Two folded steel cheeks, each 2.5 mm thick, form a hinge on a rover's suspension, and they need a bearing between them. An M5 screw with a 9.5 mm head passes through both and clamps the bearing against the first cheek, which has a 5.1 mm bore. The second cheek has an 8 mm bore, stands 1.2 mm away and must keep turning, slowly, through 36°. Folding leaves its position uncertain by up to 0.4 mm along the axis. The load is 240 N across the axis, doubled in a bump, with grit and water about. At 48 to a rover, 144 are used a year.

The screw must be tight while the cheek stays free, so the bearing has to be a spacer as well.

It is a flanged sleeve 4.1 mm long. The flange takes 0.8 mm and the cheek 2.5 mm, which leaves 0.4 mm of float on each side for the fold's error. The screw clamps the sleeve and never the cheek.

The outside is 7.9 mm, 0.1 mm under the bore, so that two hinges slightly out of line don't bind. A bump puts 480 N on 7.9 × 2.5 mm, or 24 MPa, which greased phosphor bronze bears at this slow swing. Steel on steel would gall once the grease is washed out.

The 14 mm flange keeps the cheeks apart. The bore is 5.1 mm, and a 0.3 mm chamfer leads the sleeve into the cheek. It is turned and reamed from bar, parted off, and faced on its flange.

The part in CadQuery (millimetres):

```python
"""Pivot sleeve."""

import cadquery as cq

LEAF_T = 2.5
SLEEVE_D, SLEEVE_FLANGE, SLEEVE_FLANGE_T, SLEEVE_PLAY, SLEEVE_FLOAT, SLEEVE_EDGE, PIVOT_BORE = 8, 14, 0.8, 0.1, 0.4, 0.3, 5.1  # greased
CHEEK_GAP = SLEEVE_FLANGE_T + SLEEVE_FLOAT
SLEEVE_L = CHEEK_GAP + LEAF_T + SLEEVE_FLOAT

sleeve = (
    cq.Workplane("XY")
    .circle(SLEEVE_FLANGE / 2)
    .extrude(SLEEVE_FLANGE_T)
    .union(cq.Workplane("XY").circle((SLEEVE_D - SLEEVE_PLAY) / 2).extrude(SLEEVE_L))
    .faces(">Z")
    .edges()
    .chamfer(SLEEVE_EDGE)
    .faces(">Z")
    .workplane(origin=(0, 0, SLEEVE_L))
    .hole(PIVOT_BORE)
)

result = sleeve
```
